Near the floor, the two rear legs of a folding chair need a tie against splaying and racking. The legs are parallel 19.05 mm tubes with their inner faces 179.4 mm either side of the middle. Measured up the leg from the centre of its foot cap, each has two 5.3 mm crosswise holes, at 80 and 101 mm. The caps reach 20 mm up and stand in to 175 mm from the middle, and the floor is 14 mm below their centres. Sideways pushes come from a restless sitter, and no figure is set for them. The chair may stand on wet grass; 200,000 ties are wanted a year.

Two holes, one above the other, invite a tie whose ends run along the legs: fasteners 21 mm apart can then hold a corner stiff against racking. So the brace is a shallow U of S235 tube, 15.875 × 0.9 mm, with its ends turned up.

The crossbar lies 12 mm above the caps' centres. The two bends have a radius of 38 mm, 2.4 diameters, and bring the tube in past the foot caps without touching them.

The last 39 mm of each end is pressed shut to the outside and pierced twice. The riveting die curls the flat round the inner side of the leg, which adds grip without welding. Two 3 mm holes in the underside of the crossbar let water drain, and the brace is powder coated.

The model, in CadQuery:

```python
"""Rear brace."""

from math import cos, pi, sin
import cadquery as cq

SIDES = (-1, 1)
TUBE = 19.05
BRACE, BRACE_WALL = 15.875, 0.9  # 5/8 inch, 20 gauge
TUBE_R = TUBE / 2
RIVET_HOLE = 5.3
MAIN_X = 213
BRACE_RUN = 1.2 * BRACE
CUP_R = TUBE_R + BRACE_WALL
VENT, VENT_X = 3, 100  # drain holes in the braces
SPACER_T = 2.5
REAR_X = MAIN_X - TUBE - 2 * SPACER_T
REAR_BRACE_Y, REAR_BRACE_END, REAR_RIVET_YS = 12, 110, (80, 101)  # up the shin from the foot
REAR_BRACE_X, REAR_BRACE_R, REAR_FLAT = REAR_X - TUBE_R - BRACE / 2, 38, 39


def rear_brace_path(end_y):
    x, y, r = REAR_BRACE_X, REAR_BRACE_Y, REAR_BRACE_R
    return (
        cq.Workplane("XY")
        .moveTo(x, end_y)
        .lineTo(x, y + r)
        .tangentArcPoint((x - r, y), relative=False)
        .lineTo(r - x, y)
        .tangentArcPoint((-x, y + r), relative=False)
        .lineTo(-x, end_y)
        .wire()
    )


def pressed_end(length):
    """A brace's end, along z from where it is still round, pressed shut flush with its +x side.
    The edges of its flat wrap round a leg that lies along it."""
    half = pi * (BRACE - BRACE_WALL) / 4 - BRACE_WALL / 2

    def ring(radius):
        arcs = ((-80, 80), (80, 100), (100, 260), (260, 280))
        return cq.Wire.assembleEdges(
            [cq.Edge.makeCircle(radius, cq.Vector(0, 0, 0), cq.Vector(0, 0, 1), a, b) for a, b in arcs]
        )

    def at(x, y):
        return CUP_R - (CUP_R - x) * cos(y / CUP_R), (CUP_R - x) * sin(y / CUP_R)

    def lips(r):
        return (
            cq.Workplane("XY", origin=(BRACE / 2 - BRACE_WALL, 0, BRACE_RUN))
            .moveTo(*at(r, -half))
            .threePointArc(at(r, 0), at(r, half))
            .threePointArc(at(0, half + 0.9 * r), at(-r, half))
            .threePointArc(at(-r, 0), at(-r, -half))
            .threePointArc(at(0, -half - 0.9 * r), at(r, -half))
            .close()
        )

    outer = cq.Solid.makeLoft([ring(BRACE / 2), lips(BRACE_WALL).val()], True)
    inner = cq.Solid.makeLoft([ring(BRACE / 2 - BRACE_WALL), lips(0.05).val()], True)
    return cq.Workplane(obj=outer).cut(cq.Workplane(obj=inner)).union(lips(BRACE_WALL).extrude(length))


round_y = REAR_BRACE_END - REAR_FLAT - BRACE_RUN
brace = (
    cq.Workplane("XZ", origin=(REAR_BRACE_X, round_y, 0))
    .circle(BRACE / 2)
    .circle(BRACE / 2 - BRACE_WALL)
    .sweep(rear_brace_path(round_y))
)

end_plane = cq.Plane(origin=(REAR_BRACE_X, round_y, 0), xDir=(1, 0, 0), normal=(0, 1, 0))
end = cq.Workplane(obj=pressed_end(REAR_FLAT).val().moved(cq.Location(end_plane)))
brace = brace.union(end).union(end.mirror("YZ"))

rivet_holes = (
    cq.Workplane("YZ")
    .pushPoints([(y, 0) for y in REAR_RIVET_YS])
    .circle(RIVET_HOLE / 2)
    .extrude(REAR_X, both=True)
)
vents = (
    cq.Workplane("XZ", origin=(0, REAR_BRACE_Y, 0))
    .pushPoints([(side * VENT_X, 0) for side in SIDES])
    .circle(VENT / 2)
    .extrude(BRACE)
)

result = brace.cut(rivet_holes).cut(vents)
```
